After assembly the rotating arm is balanced by hand. Design the adjustable weight for this; there is one on each side, so twelve a year.

It mounts on the outside of a vertical steel cheek, which has two M12 threads 200 mm apart on a line square to the rotation axis. Take the midpoint between them as datum. One weight must change the balance by at least 20 Nm each way from its middle setting, in steps no larger than 15 Nm.

Room: 65 mm out from the cheek, 80 mm to either side of the thread line, and 360 mm along it each way, in all settings. The M12 x 70 screws and their washers have extra room outside that. The arm turns through a full circle, so the weight must not creep. It is indoors, under covers.

The balance changes when mass moves along the line of the threads, so I make one plain block and move it in steps. A slot would allow finer setting but relies on friction; with holes, the screws themselves stop any creep.

The block is S235, 140 x 550 x 50, flame-cut and drilled in a jig. It weighs 29.6 kg. Ten 13.5 mm holes at 40 mm pitch give five positions on the two threads. One step is 290 N x 0.04 m = 11.6 Nm, and the ends are 23 Nm from the middle.

At its furthest setting the block reaches 275 + 80 = 355 mm from the datum, just inside the room. The M12 x 70 screws leave about 17 mm in the cheek after block and washer. Corners are rounded to 15 mm for handling. That alone is not enough: each change of setting takes out both screws, and then nothing else would hold the 29.6 kg, which is more than the 25 kg that one person should lift. So the block has an M10 thread, 25 mm deep, in the middle of one end. An M10 eye bolt carries 230 kg in line with its thread, and its ring, 45 mm across, needs 22.5 mm of the 25 mm to the cheek as it is screwed in; an M12 ring would need 27 mm. With that end up and an eye bolt in it, the block hangs from a hoist while the screws are out; the eye bolt is taken out afterwards.

The model, in CadQuery:

```python
"""Trim weight. The origin is the middle of the block, 25 mm out from the cheek; y runs along the line of the threads.

In the middle setting the origin lies over the midpoint between the threads. TRIM_SCREW_HS holds their heights on the machine, of which only the distance counts here.
"""

import cadquery as cq

CLEAR = {3: 3.4, 4: 4.5, 5: 5.5, 6: 6.6, 8: 9, 10: 11, 12: 13.5, 16: 17.5, 20: 22, 24: 25}
TRIM_WEIGHT = (140, 550, 50)
TRIM_SCREW_HS = (-880, -680)
TRIM_RUN = 40
TRIM_HOLES = range(-2, 3)
EYE_BOLT_THREAD = [(10, 25), (8.5, 30)]  # M10 and its core hole: diameter, depth


weight = (
    cq.Workplane("XY")
    .box(*TRIM_WEIGHT)
    .edges("|Z")
    .fillet(15)
    .faces(">Z")
    .workplane(origin=(0, 0, 0))
    .pushPoints([(0, h - sum(TRIM_SCREW_HS) / 2 + k * TRIM_RUN) for h in TRIM_SCREW_HS for k in TRIM_HOLES])
    .hole(CLEAR[12])
)
for d, depth in EYE_BOLT_THREAD:  # in the end at +y, by which the block hangs while its screws are out
    weight = weight.cut(cq.Workplane("XZ", origin=(0, TRIM_WEIGHT[1] / 2, 0)).circle(d / 2).extrude(depth))

result = weight
```
